- Lower half of a clamp that holds a 25 mm tube flat along a slotted beam's face.
- Datum: centre of the beam face under the clamp, z outward, tube along y.
- Tube axis: z = 16.5 mm.
- Upper half: it meets this piece across a 0.6 mm gap, centred on the tube's axis.
- Four M6 screws at x = ±20, y = ±20 run through both halves into the beam.
- Two M6 × 30 screws at x = ±20, y = 0 join the halves before mounting. Their nuts (10 mm across flats, 5.2 mm high) must not turn or stand out toward the beam.
- All six are tightened to 2 N m, about 1.7 kN each.
- The arm twists the tube with up to 13 N m.
- Yearly need 1,200; room 70 × 70 mm.

All features can be drawn straight up or down, so a simple two-plate mould parted on the split makes it, in PA6-GF30.

The block is 60 × 60 mm and 16.2 mm high, which leaves half the gap below the tube's axis. Its seat is 25.04 mm across, and 4 mm remains beneath the tube.

Solid polymer this thick would sink and warp, so pockets are cored from the split. Seven ribs, each 3 mm wide, carry the tube. With all six screws tight the load is about 10 kN, or 10,000 / (25 × 21) = 19 MPa on the ribs. The two joining screws alone hold 2 × 0.2 × 3,340 × 0.0125 = 17 N m at a friction of 0.2, already above 13.

Hexagon pockets 12.5 mm deep open toward the beam. They keep the nuts from turning, hide them, and leave 3.7 mm of material above to pull against.

The part in CadQuery (millimetres):

```python
"""Saddle. The beam's face is z = 0; the tube lies along y."""

import math
import cadquery as cq

SIDES = (1, -1)
DRAFT = 1  # degrees, on the moulded pieces
CORE_DRAFT = 0.6
WALL = 3.5
RIB = 3
BOSS_R = 5.9
M6_CLEAR = 6.6
M6_POCKET = 10.3
SLOT_AT = 20  # from the middle of each face
TUBE_D = 25
GRIP_D = TUBE_D + 0.04  # every bore that is drawn shut on a tube
SPLIT = 0.3  # half the gap that the screws close
SADDLE_W = 60
SADDLE_R = 11
SADDLE_AXIS = 16.5
SADDLE_NUT = 12.5
SADDLE_HOLE = 8


def slope(degrees):
    return math.tan(math.radians(degrees))


def saddle_screws():
    return [(s * SLOT_AT, t * SLOT_AT) for s in SIDES for t in SIDES]


def pinch_screws():
    return [(s * SLOT_AT, 0) for s in SIDES]


def cones(places, r1, r2, height, start=0):
    cone = cq.Solid.makeCone(r1, r2, height, pnt=cq.Vector(0, 0, start))
    return cq.Workplane("XY").pushPoints(places).eachpoint(lambda loc: cone.moved(loc))


def hexagon(across_flats):
    """Corners of a hexagon with two flats facing along x"""
    r = across_flats / 2 / math.cos(math.radians(30))
    angles = [math.radians(30 + 60 * i) for i in range(6)]
    return [(r * math.cos(a), r * math.sin(a)) for a in angles]


def saddle_pockets(depth, middle, near, bosses):
    """Saddle and cap are cored from their split, round bosses (places, radius, where it begins); ribs carry the tube"""
    inner, reach = SADDLE_W / 2 - RIB, SLOT_AT - RIB
    outline = cq.Sketch()
    for x0, x1, y0, y1 in (
        (-middle, middle, 1.5, 8.5),
        (-14, 14, 11.5, 18.5),
        (-reach, reach, 21.5, inner),
        (16.8, inner, near, reach),
        (-inner, -16.8, near, reach),
    ):
        outline = outline.push([((x0 + x1) / 2, s * (y0 + y1) / 2) for s in SIDES]).rect(x1 - x0, y1 - y0)
    outline = outline.reset().vertices().fillet(0.8).reset()
    pockets = cq.Workplane("XY").placeSketch(outline).extrude(depth, taper=DRAFT)
    for places, r, start in bosses:
        pockets = pockets.cut(cones(places, r, r + depth * slope(DRAFT), depth, start))
    return pockets


def saddle_bed_pockets():
    top = SADDLE_AXIS - SPLIT
    return (
        saddle_pockets(top - WALL, 12, 7.8, [(saddle_screws() + pinch_screws(), BOSS_R, 0)])
        .rotate((0, 0, 0), (1, 0, 0), 180)
        .translate((0, 0, top))
    )


top = SADDLE_AXIS - SPLIT
pockets = saddle_bed_pockets()
saddle = (
    cq.Workplane("XY")
    .placeSketch(cq.Sketch().rect(SADDLE_W, SADDLE_W).vertices().fillet(SADDLE_R).reset())
    .extrude(top, taper=DRAFT)
    .rotate((0, 0, 0), (1, 0, 0), 180)
    .translate((0, 0, top))
)
tube = cq.Workplane("XZ", origin=(0, 0, SADDLE_AXIS)).circle(GRIP_D / 2).extrude(SADDLE_W, both=True)
saddle = saddle.cut(tube)
for places, d in ((saddle_screws(), SADDLE_HOLE), (pinch_screws(), M6_CLEAR)):
    saddle = saddle.cut(cones(places, d / 2 + top * slope(CORE_DRAFT), d / 2, top))

nut = (
    cq.Workplane("XY")
    .polyline(hexagon(M6_POCKET + 2 * SADDLE_NUT * slope(CORE_DRAFT)))
    .close()
    .workplane(offset=SADDLE_NUT)
    .polyline(hexagon(M6_POCKET))
    .close()
    .loft()
)
for x, y in pinch_screws():
    saddle = saddle.cut(nut.translate((x, y, 0)))

result = saddle.cut(pockets)
```
